Background: a warehouse robot of up to 190 kg drives and brakes on two wheels. This part is the running surface of one of them.

Requirements:
- Rim: an aluminium cylinder, 176 mm in diameter and 50 mm wide. Its surface may be cut up to 2.5 mm deep to help hold the part.
- The axle is 100 mm above a hard, smooth floor.
- Load 360 N; torque 15 N·m continuous, 32 N·m in an emergency stop.
- It must neither creep round the rim nor walk off sideways while the robot turns on the spot.
- Grip on dry concrete: aim for a friction coefficient of 0.6.
- Traces of oil on the floor, 5 to 40 °C.
- 400 a year.

Turning on the spot scrubs the tread sideways, so holding the rubber on matters more than carrying the load. A stretched-on ring could walk off. I mould the tyre directly on the primed rim, where it bonds as it cures.

The axle height and the rim leave 100 − 88 = 12 mm of solid rubber. At 32 N·m the bond carries 32 / 0.088 = 364 N, most of it just above the patch that touches the floor. If that patch is 20 mm long and as wide as the tread's flat, 40 mm, this makes 364 / 800, about 0.46 MPa. A sound bond of rubber to metal holds over 2 MPa. The bond therefore has ample margin, and three ribs back it up against sideways walking. They are 4 mm wide and 2 mm deep, spaced 13 mm apart, and fill grooves in the rim. Between the grooves the rim has a straight knurl, which backs the bond up against creeping round; the program draws it plain.

The rim is an insert in the mould, so these ribs need no slides. The mould parts at the middle of the tread. Both shoulders have a 5 mm radius. NBR stands traces of oil; its grip on the depot's floor is still to be tested.

CAD program (FreeCAD, mm):

```python
"""Tyre."""

import FreeCAD as App
import Part
from FreeCAD import Vector

WHEEL_D = 200
WHEEL_W = 50
RIM_D = 176
GROOVE, GROOVES_Z = (4, 2), (12, 25, 38)  # width and depth: they key the tyre to its rim


def tyre_seat():
    """The rim's outside, with its grooves."""
    r, (width, depth) = RIM_D / 2, GROOVE
    grooves = [[(r, z - width / 2), (r - depth, z - width / 2), (r - depth, z + width / 2), (r, z + width / 2)] for z in GROOVES_Z]
    return [(r, 0), *(corner for groove in grooves for corner in groove), (r, WHEEL_W)]


seat = tyre_seat()
corners = [(WHEEL_D / 2, 0), (WHEEL_D / 2, WHEEL_W), *seat[::-1]]
points = [Vector(r, 0, z) for r, z in corners]
profile = Part.Face(Part.makePolygon(points + points[:1]))
tyre = profile.revolve(Vector(0, 0, 0), Vector(0, 0, 1), 360)

shoulders = [e for e in tyre.Edges if isinstance(e.Curve, Part.Circle) and abs(e.Curve.Radius - WHEEL_D / 2) < 1e-6]
tyre = tyre.makeFillet(5, shoulders)

result = tyre
Part.show(result)
```
